Design the seat between a swivel castor and the steel arm that carries it, on a mobile robot built 400 times a year with four castors each. The castor's top plate is 110 mm square, with four M8 clearance holes on an 84 mm square, and needs a flat face; its screws come from below and reach 11 mm past that face. The arm is 19.05 mm thick and stands on edge. It comes in level from one side, with its lower edge 3 mm above the castor's plate, and its last 20 mm may rest on top of the seat. The castor pushes up with as much as 3.9 kN, and its wheel trails 25 mm to any side.

The seat must spread a thin arm's grip over a square castor plate. A 110 mm square of 9.53 mm S355, cut by laser, matches the castor and gives M8 threads seven turns, so no nuts are needed above.

Butting the arm on top would leave the trailing wheel's tilt, 3.9 kN × 25 mm = 98 N m, to two short welds. Instead a slot 19.45 mm wide and 65 mm deep takes the arm in past the castor's axis. It can be welded along both sides, above and below: 260 mm in all. With a 2.1 mm throat, the direct load gives 7 MPa. Bending gives more. The welds' middle lies 22.5 mm short of the castor's axis, which makes 88 N m, or 15 MPa on the four welds' section modulus of 5,900 mm³. The wheel's 98 N m adds 17 MPa when it trails along the arm, or 19 MPa as a couple across the arm's thickness. Even all four together stay under 60 MPa, against about 250 MPa that fillet welds in S355 bear under static load.

The arm's edge stays 3 mm above the lower face, so the lower welds lie in that recess and the castor still seats flat. The four threads are tapped at ±42 mm, well clear of the slot.

CAD program (CadQuery, mm):

```python
"""Caster pad. Its slot opens toward -y, where the arm comes in; the arm is welded along both sides of it, above and below."""

import cadquery as cq

SLOT_PLAY = 0.4
ARM_T = 19.05
PLATE_T = 9.53
PAD_SLOT = 65
CASTER_PLATE = 110
CASTER_PITCH = 84


pad = (
    cq.Workplane("XY")
    .box(CASTER_PLATE, CASTER_PLATE, PLATE_T, centered=(True, True, False))
    .edges("|Z")
    .fillet(10)
)

slot = (
    cq.Workplane("XY", origin=(0, -CASTER_PLATE / 2, 0))
    .box(ARM_T + SLOT_PLAY, PAD_SLOT, PLATE_T, centered=(True, False, False))
)

holes = (
    cq.Workplane("XY")
    .rarray(CASTER_PITCH, CASTER_PITCH, 2, 2)
    .circle(8 / 2)
    .extrude(PLATE_T)
)

result = pad.cut(slot).cut(holes)
```
